The bottom of a beach robot's litter scoop joins its comb, side plates and tall rear chute. Distances run from the lift shaft, along and square to the arms. The comb lies on the floor, whose underside is 50 mm below the arms' axis, on seven M6 screws 397 mm out at 90 mm pitch. The chute lines the inside, leans back at 71 degrees to the floor, and has two rows of M5 screws 100 and 260 mm either side of the middle. The side plates' inner faces are 658 mm apart, and two rivets hold each, 317 mm from the middle. The scoop lifts 8 kg, and hitting a buried timber pushes the comb back with up to 2 kN. One a year, for salt water and sand.

The piece leads from a flat floor to a wall at 71 degrees. One sharp bend would leave a corner where wet sand packs, so I split it: 54 degrees first, over 80 mm, then 17 more for the last 52 mm, where the chute's wall is screwed on.

It is 2 mm aluminium 5052, laser-cut and bent. That keeps weight off the ends of the arms, and bare metal will do in salt water, where sand would soon scour off paint. That holds for the sheet alone: where the steel comb and the stainless screws touch it, salt water eats the aluminium first. So the comb's seat and all the screws must be bedded in insulating jointing paste when the scoop is put together, and again whenever the comb has been off. In shear, the 2 kN from the comb spreads over seven screws, about 290 N each, which bears on the 2 mm sheet with 24 MPa.

The floor is only 58 mm deep, since the comb carries on from there. The width is 654 mm, 2 mm short of each side plate, which leaves room for the plates' bend radii. The rivets sit in the sloping face, 18 and 62 mm up. The blank is too long to tumble, so its edges are brushed.

The part in OpenSCAD (millimetres):

```openscad
// Scoop trough.

$fn = 96;

ARM_D = 28;
ARM_Y = 349;
SADDLE_BACK = 4;
SCOOP_T = 2;
SCOOP_HALF = ARM_Y - ARM_D / 2 - SADDLE_BACK;
SCOOP_FLOOR = -50;
SCOOP_FLOOR_XS = [352, 410];
SCOOP_SLOPE = 54;
SCOOP_SLOPE_LENGTH = 80;
SCOOP_WALL = 71;
SCOOP_WALL_LENGTH = 52;
SCOOP_INSIDE = SCOOP_HALF - 2 * SCOOP_T;
SCOOP_SEAM_Y = SCOOP_INSIDE - 10;
CHUTE_BOLT_YS = [-260, -100, 100, 260];
COMB_T = 4;
COMB_X = 385;

BEND_R = SCOOP_T;               // inside radius of the bends
BEND_OUT = BEND_R + SCOOP_T;
BEND_STEPS = 16;

// Bend centres and the end of the wall, as [x, z]
HEEL = [SCOOP_FLOOR_XS[0], SCOOP_FLOOR + BEND_OUT];
KNEE = HEEL + SCOOP_SLOPE_LENGTH * [-cos(SCOOP_SLOPE), sin(SCOOP_SLOPE)];
RIM = KNEE + SCOOP_WALL_LENGTH * [-cos(SCOOP_WALL), sin(SCOOP_WALL)];

function bend(centre, r, from, to) = [
    for (i = [0 : BEND_STEPS])
        let (a = from + (to - from) * i / BEND_STEPS)
            centre - r * [sin(a), cos(a)]
];

// One face of the bent sheet, from the floor's front edge to the rim
function sheet_face(r) = concat(
    [[SCOOP_FLOOR_XS[1], HEEL[1] - r]],
    bend(HEEL, r, 0, SCOOP_SLOPE),
    bend(KNEE, r, SCOOP_SLOPE, SCOOP_WALL),
    [RIM - r * [sin(SCOOP_WALL), cos(SCOOP_WALL)]]
);

module sheet() {
    outside = sheet_face(BEND_OUT);
    inside = sheet_face(BEND_R);
    rotate([90, 0, 0])
        linear_extrude(2 * SCOOP_INSIDE, center = true)
            polygon(concat(outside, [for (i = [len(inside) - 1 : -1 : 0]) inside[i]]));
}

// The outer face of a flange: x along the bend from its middle, y away from it
module on_flange(centre, angle) {
    translate([centre[0], 0, centre[1]])
        rotate([angle, 0, 90])
            translate([0, 0, -BEND_OUT])
                children();
}

// Hole from the origin inward.
module pierce(d, depth) {
    translate([0, 0, -depth - 0.5])
        cylinder(d = d, h = depth + 1);
}

module trough_rivets() {
    on_flange(HEEL, SCOOP_SLOPE)
        for (s = [-1, 1], up = [18, 62])
            translate([s * SCOOP_SEAM_Y, up, -SCOOP_T])
                rotate([180, 0, 0])
                    pierce(4.2, 2 * SCOOP_T);
}

module chute_screws(up) {
    for (y = CHUTE_BOLT_YS)
        translate([y, up, 2 * SCOOP_T])
            pierce(5.5, 2 * SCOOP_T);
}

module comb_screws() {
    for (k = [-3 : 3])
        translate([COMB_X + 12, k * 90, SCOOP_FLOOR + SCOOP_T + COMB_T])
            pierce(6.6, COMB_T + SCOOP_T);
}

module trough() {
    difference() {
        sheet();
        trough_rivets();
        on_flange(KNEE, SCOOP_WALL) chute_screws(33);
        on_flange(HEEL, SCOOP_SLOPE) chute_screws(50);
        comb_screws();
    }
}

trough();
```
